This piece ties the rear of a chiller's side cover to the cabinet's back panel. There is one at the left and one at the right, so 600 a year are needed. Measure x from the side cover's inner face toward the middle, y backward from the back panel's outer face, z from the floor, in mm.

- Side cover: 1.2 mm low-carbon steel, plain from y = -34 to 17, and coated after this piece is joined to it. Its bottom flange and bend reach up to z = 62.4.
- Back panel: its edge is at x = 15.4. M4 threads for the screws are at x = 25.3, z = 83 and 657. The upper one is in the panel; the lower one is in the flange of the cabinet's base, which lies against the panel's inner face, and the panel has a clearance hole there.
- A connection plate that must stay removable starts at x = 33.8, and the back's vents at x = 35.2.
- An angle of the top cover lies on the back panel from z = 683 upward.
- The cover weighs about 3 kg and its front hangs on pins, so some 15 N comes here, with jolts at door sills.

Two screw points 574 mm apart have to be joined to a flat cover, so I use one angle of 1.2 mm DC01, laser cut and folded. It is the same steel as the cover, so it can be spot welded to it and powder coated with it.

The foot is 18 mm wide, which leaves about 15 mm of flat for the welds. The other leg reaches 31.8 mm inward, over the back panel's edge to the screws. It stops 2 mm before the connection plate, so that plate still comes out, and it covers none of the vents.

The angle is 612 mm long, from z = 64 to 676. That clears the cover's bottom bend by 1.6 mm and the angle above by 7 mm. The two 4.5 mm holes lie 19 mm from the ends. Because the piece is symmetrical about its middle, turning it end for end makes it fit the other side, and all 600 are alike.

CAD program (OpenSCAD, mm):

```openscad
// Side cleat. An angle, spot welded inside a side, that the rear screws draw against the back.
// Drawn as it sits at the right, seen from the front: x = 0 is the side cover's inner face, and -x points to the middle;
// y = 0 is the angle's rear face, 1.2 behind the back panel's outer face; z = 0 is its middle, 370 above the floor.
// CLEAT_X and CLEAT_SCREW_X count from the cabinet's middle, CLEAT_SCREW_Z from the floor.

$fn = 96;
eps = 0.01;

SIDES = [-1, 1];
CLEAR_4 = 4.5;
WIDTH = 540;
HALF = WIDTH / 2;
SHEET = 1.2;
CLEAT_FOOT = 18;
CLEAT_X = 237;
CLEAT_SCREW_X = 243.5;
CLEAT_SCREW_Z = [83, 657];
CLEAT_END = 19;

inner = HALF - SHEET;
half = (CLEAT_SCREW_Z[1] - CLEAT_SCREW_Z[0]) / 2;

function arc(r, start, end, centre, steps = $fn / 4) =
    [for (i = [0:steps])
        let (a = start + (end - start) * i / steps)
        centre + r * [cos(a), sin(a)]];

// The section of a sheet, folded round a bend with an inner radius of its thickness.
module folded_section(foot, width, t) {
    bend = [-2 * t, -2 * t];
    polygon([
        [0, -foot],
        each arc(2 * t, 0, 90, bend),
        [-width, 0],
        [-width, -t],
        each arc(t, 90, 0, bend),
        [-t, -foot]
    ]);
}

difference() {
    linear_extrude(height = 2 * (half + CLEAT_END), center = true)
        folded_section(CLEAT_FOOT, inner - CLEAT_X, SHEET);
    for (side = SIDES)
        translate([CLEAT_SCREW_X - inner, -SHEET / 2, side * half])
            rotate([90, 0, 0])
                cylinder(d = CLEAR_4, h = SHEET + 2 * eps, center = true);
}
```
